At the end of a robot's lance, a swinging jaw closes against a fixed one to hold a radioactive source's holder by its 12 mm neck. The jaw turns on a 6 mm shoulder screw 15 mm from the lance's axis, in a slot 8.3 mm wide, and is worked by a 4 mm pin that moves 5.3 mm along that axis, half to each side of the pivot's level; the neck lies square to the slot, 125 mm ahead of the pivot and about 9 mm from the axis on the pivot's side, and the fixed jaw has a vee for it. The pin pulls with 500 N, 800 N at peak, the held load is 5 kg, and ten jaws a year are needed.

All the motion lies in one plane, so the jaw can be a flat profile, laser-cut from 8 mm plate. That leaves 0.3 mm of play in the slot.

Below the pivot, an open fork 4.2 mm wide takes the pin. The pin runs straight while the jaw swings, and the fork lets it slide. With a 15 mm lever, 5.3 mm of travel swings the jaw 20° and opens about 40 mm at the neck. The grip is 500 × 15 / 125 = 60 N, against 49 N of load.

The neck sits in a vee 18 mm wide. With its partner this encloses the neck, so the holder can't slip out lengthways.

The arm bows outward to clear the holder. Near the pivot it is about 15 mm wide, and the peak pull bends it with 12,000 / 296 = 41 MPa. 7075-T6 carries that easily, and also suits the fork's 3.4 mm prongs. The pivot hole is 6.1 mm, for a free swing.

The part in CadQuery (millimetres):

```python
"""Moving jaw. Drawn flat and open, about its pivot; the fork below takes the clevis pin. Both notches close round the neck of the source's holder."""

import cadquery as cq

JAW_T = 8
JAW_BORE = 6.1
JAW_SWING = 20


def outline(corners, thickness):
    """A plate through (u, v) corners; a third number rounds that corner."""
    plate = cq.Workplane("XY").polyline([c[:2] for c in corners]).close().extrude(thickness)
    for u, v, r in (c for c in corners if len(c) > 2):
        plate = plate.edges(cq.selectors.NearestToPointSelector((u, v, thickness / 2))).fillet(r)
    return plate


fork = (
    cq.Workplane("XY")
    .moveTo(0, -10)
    .rect(11, 20)
    .extrude(JAW_T)
    .edges("|Z")
    .fillet(2)
    .moveTo(0, -20)
    .slot2D(16, 4.2, 90)
    .cutThruAll()
    .rotate((0, 0, 0), (0, 0, 1), JAW_SWING / 2)
)

jaw = (
    outline([(-6, 4), (30, 41, 20), (130, 60, 4), (138, 44, 2), (128, 40), (117, 44, 2), (111, 34), (92, 40, 10), (38, 28, 15), (5, -6)], JAW_T)
    .union(cq.Workplane("XY").circle(8).extrude(JAW_T))
    .union(fork)
    .moveTo(0, 0)
    .circle(JAW_BORE / 2)
    .cutThruAll()
)

result = jaw
```
